Under four of a sprayer drone's motor pods hangs a spray rod. This piece holds it and feeds it.

Measure from the pod's flat underside, z up, x outboard. Two M3 × 8 screws go up into the pod at y = ±13.5. The feed hose, 6 mm, arrives from the hub's side, −x. It plugs into a barbed cartridge that needs a seat 10 mm in diameter and 11 deep. Below, a flexible hose of 13 mm bore and 19 mm outside pushes on from z = −24 downward. A crimped ferrule grips it between z = −26 and −34. The spray rod's top, inside the same hose, is at z = −50.

The liquid is pesticide or fertiliser at up to 4.8 bar, 0.55 L/min. Make 8,000 a year.

It is a small pipe elbow with a flange, so it is moulded in one piece. I choose acetal, which holds its size when wet; that keeps the cartridge's seat true.

The flange is 38 × 22 mm and 3 mm thick under the screw heads. The stem is 14 mm across, so the 13 mm hose stretches onto it, and it ends at z = −42, 8 mm short of the rod, to leave the hose free to bend. At 4.8 bar the liquid pushes the hose off with about 0.48 × 154 = 74 N. Two grooves under the ferrule let the hose lock in, and still leave 1.9 mm of wall.

The inlet boss, 15 mm across, points to −x at z = −15, so its lower edge clears the hose's end by 1.5 mm. The stem's bore tapers from 9 mm to release its core, and stops 3 mm below the pod.

The part in FreeCAD (millimetres):

```python
"""Rod mount."""

import math
import FreeCAD as App
import Part
from FreeCAD import Vector

DRAFT = 1
CORE_DRAFT = 0.75
CLEAR = {3: 3.4, 4: 4.5, 5: 5.5, 6: 6.6}  # ISO 273 clearance holes
ROD_D = 14
MOUNT_L = 38
MOUNT_W = 22
MOUNT_T = 3
MOUNT_SCREW_Y = 13.5
MOUNT_STEM = 42
MOUNT_BORE = 9
INLET_Z, INLET_L, INLET_D, INLET_BORE = -15, 18, 15, 5
CARTRIDGE_D = 10
CARTRIDGE_L = 11
FERRULE_ZS = (-34, -66)
GRIP_GROOVES, GRIP_W, GRIP_D = (1.5, 5), 1.5, 12.5  # each ferrule presses the hose into two grooves
X = Vector(1, 0, 0)
Z = Vector(0, 0, 1)


def tan(degrees):
    return math.tan(math.radians(degrees))


def both_sides(half):
    return half + [(-x, y) for x, y in reversed(half) if x]


def slot(length, width):
    """A face with round ends, long in y."""
    r = width / 2
    y = length / 2 - r
    return Part.Face(Part.Wire([
        Part.Arc(Vector(r, y, 0), Vector(0, y + r, 0), Vector(-r, y, 0)).toShape(),
        Part.LineSegment(Vector(-r, y, 0), Vector(-r, -y, 0)).toShape(),
        Part.Arc(Vector(-r, -y, 0), Vector(0, -y - r, 0), Vector(r, -y, 0)).toShape(),
        Part.LineSegment(Vector(r, -y, 0), Vector(r, y, 0)).toShape(),
    ]))


def boss(at, way, d, length, draft=0):
    """A round pad from a point along a direction; it narrows by its draft."""
    if draft:
        return Part.makeCone(d / 2, d / 2 - length * tan(draft), length, at, way)
    return Part.makeCylinder(d / 2, length, at, way)


def ring(inside, outside, z0, z1):
    base = Vector(0, 0, z0)
    return Part.makeCylinder(outside / 2, z1 - z0, base).cut(Part.makeCylinder(inside / 2, z1 - z0, base))


MOUNT_SCREWS = [Vector(0, -MOUNT_SCREW_Y, 0), Vector(0, MOUNT_SCREW_Y, 0)]


def grip_grooves(ferrule_z):
    return [ring(GRIP_D, ROD_D + 1, ferrule_z + z, ferrule_z + z + GRIP_W) for z in GRIP_GROOVES]


crown = MOUNT_T + 0.2
plate = slot(MOUNT_L, MOUNT_W).extrude(Z * -crown)
points = [Vector(-MOUNT_W, y, z) for y, z in both_sides([(0, -crown), (MOUNT_L, MOUNT_L * tan(DRAFT) - crown), (MOUNT_L, 0)])]
plate = plate.common(Part.Face(Part.makePolygon(points + points[:1])).extrude(X * (2 * MOUNT_W)))

stem = boss(Vector(0, 0, 0), -Z, ROD_D, MOUNT_STEM)
stem = stem.makeChamfer(0.8, [e for e in stem.Edges if abs(e.CenterOfMass.z + MOUNT_STEM) < 0.01])
for groove in grip_grooves(FERRULE_ZS[0]):
    stem = stem.cut(groove)

mount = plate.multiFuse(
    [boss(p, -Z, 7, MOUNT_T) for p in MOUNT_SCREWS]
    + [stem, boss(Vector(0, 0, INLET_Z), -X, INLET_D, INLET_L)]
).removeSplitter()

inlet = Vector(-INLET_L, 0, INLET_Z)
bores = [
    boss(Vector(0, 0, -MOUNT_STEM), Z, MOUNT_BORE, MOUNT_STEM - MOUNT_T, CORE_DRAFT),
    boss(inlet, X, CARTRIDGE_D, CARTRIDGE_L),
    boss(inlet, X, INLET_BORE, INLET_L, CORE_DRAFT),
] + [boss(p, -Z, CLEAR[3], MOUNT_T) for p in MOUNT_SCREWS]
for bore in bores:
    mount = mount.cut(bore)

result = mount.removeSplitter()
Part.show(result)
```
